We need a seal between the lid and the box of an outdoor rover, against rain and splashes but not immersion.

Take the middle of the opening as datum, x across and y along. The lid is flat, 210 x 234 mm. It comes to rest on twelve round spacers, 4.2 mm in diameter, which hold it 2.0 mm above the box's flanges. They stand at x = -97, 0 and 97 on y = ±110, and at y = -80, 0 and 80 on x = ±97.

The flanges leave an opening of 180 x 202 mm. They are flat out to x = ±101 at the sides and y = ±114.3 at the ends, and bend down from there with an outside radius of 4 mm. There is a 0.5 mm joint between side and end flanges, from y = 100.5 to 101 at both ends, and the seal must bridge it. The lid comes off whenever the battery is changed, and the seal should then stay on the box. Quantity: 200 a year.

The spacers fix the gap, so the seal only has to fill it with a steady squeeze. Closed-cell foam 3 mm thick closes to 2 mm, losing a third of its height, and follows small errors in folded flanges. An adhesive face keeps it on the box when the lid comes off.

It is one frame, 207 x 233 mm outside, so it has no butt joints at the corners. The 13 mm band is centred on the spacers. Its 5 mm holes slip over them with 0.4 mm to spare all round, and leave 4 mm of foam on either side of each hole. The outer 2.5 mm of the side bands and 2.2 mm of the end bands lie over the flanges' bends, where the squeeze fades: at the foam's edge the gap is 2.9 and 2.6 mm. The rest, at least 10.5 mm wide, gets the full squeeze, and that includes the 4 mm inside the holes. The side bands run the full length and so cover the joints between the flanges.

A steel-rule die cuts outline, opening and holes in one stroke. Such a die is cheap enough for 200 a year. The corners have a 2 mm radius.

The model, in FreeCAD:

```python
"""Gasket. Self-adhesive closed-cell foam frame, squeezed by a third until the lid seats on its spacers."""

import FreeCAD as App
import Part
from FreeCAD import Vector

LID_X = 97
LID_Y = 110
LID_PITCH = 80
GASKET_T = 3
GASKET_W = 13
GASKET_R = 2
GASKET_HOLE = 5
END_SCREWS = [(x, y) for y in (-LID_Y, LID_Y) for x in (-LID_X, 0, LID_X)]
SIDE_SCREWS = [(x, y) for x in (-LID_X, LID_X) for y in (-LID_PITCH, 0, LID_PITCH)]


def rounded_plate(length, width):
    plate = Part.makeBox(length, width, GASKET_T, Vector(-length / 2, -width / 2, 0))
    corners = [e for e in plate.Edges if e.BoundBox.ZLength > GASKET_T / 2]
    return plate.makeFillet(GASKET_R, corners)


opening = rounded_plate(2 * LID_X - GASKET_W, 2 * LID_Y - GASKET_W)

holes = [
    Part.makeCylinder(GASKET_HOLE / 2, GASKET_T, Vector(x, y, 0))
    for x, y in END_SCREWS + SIDE_SCREWS
]

gasket = rounded_plate(2 * LID_X + GASKET_W, 2 * LID_Y + GASKET_W).cut([opening] + holes)

result = gasket
Part.show(result)
```
